This rivet permanently holds a leaf spring to the floor of a folding tool's handle. The floor is 0.8 mm hardened stainless and the leaf 0.7 mm spring strip; both have 2.6 mm holes.

Outside, a slot in the floor ends 2.5 mm from the hole's centre, and another handle folds close by, so stay within 1.2 mm of the surface. Inside, the leaf is flat for 2.2 mm around the hole, and blades pass above: keep within 1.1 mm of it.

Opening a bottle pushes the leaf along the floor with 400 N. Snapping a blade over presses its free end down with about 56 N, 11.2 mm beyond the edge on which it rocks, and so pulls on the rivet with about 285 N. The tool gets rained on. We need 200,000 a year.

Two loads matter: 400 N across the shank and 285 N along it. A 2.5 mm shank has 4.9 mm², so they give 82 MPa in shear and 58 MPa in tension. It enters the 2.6 mm holes freely.

I choose 304 stainless, which resists rain and is ductile enough for its tail to be set cold. The blank is cold headed, which suits the quantity.

The flat head goes outside. At 4.4 mm across it stops 0.3 mm short of the slot, and at 0.7 mm high it clears the other handle. The tail is set on the leaf to 3.8 mm across and 0.8 mm high, so it sits wholly on the leaf's flat part and under the blades. The grip between them is 1.5 mm, the two sheets together. Outer edges are rounded to 0.4 mm, as the head can be felt on the handle's back.

CAD program (OpenSCAD, mm):

```openscad
// Leaf rivet.

$fn = 96;

SHEET = 0.8;
TOOL_LEAF_T = 0.7;

// the leaf's flat-head rivet, as set
STUD_D = 2.5;
STUD_HEAD = 4.4;
STUD_HEAD_H = 0.7;
STUD_TAIL = 3.8;
STUD_TAIL_H = 0.8;
STUD_FILLET = 0.4;

thickness = TOOL_LEAF_T;

grip = SHEET + thickness;
shank = STUD_D / 2;
head = STUD_HEAD / 2;
tail = STUD_TAIL / 2;

function arc(centre, r, from, to, steps = $fn / 4) =
    [for (i = [0 : steps])
        let (a = from + (to - from) * i / steps)
        centre + r * [cos(a), sin(a)]];

rotate([0, 90, 0])
    rotate_extrude()
        polygon(concat(
            [[0, -STUD_HEAD_H]],
            arc([head - STUD_FILLET, STUD_FILLET - STUD_HEAD_H], STUD_FILLET, -90, 0),
            [[head, 0], [shank, 0], [shank, grip], [tail, grip]],
            arc([tail - STUD_FILLET, grip + STUD_TAIL_H - STUD_FILLET], STUD_FILLET, 0, 90),
            [[0, grip + STUD_TAIL_H]]
        ));
```
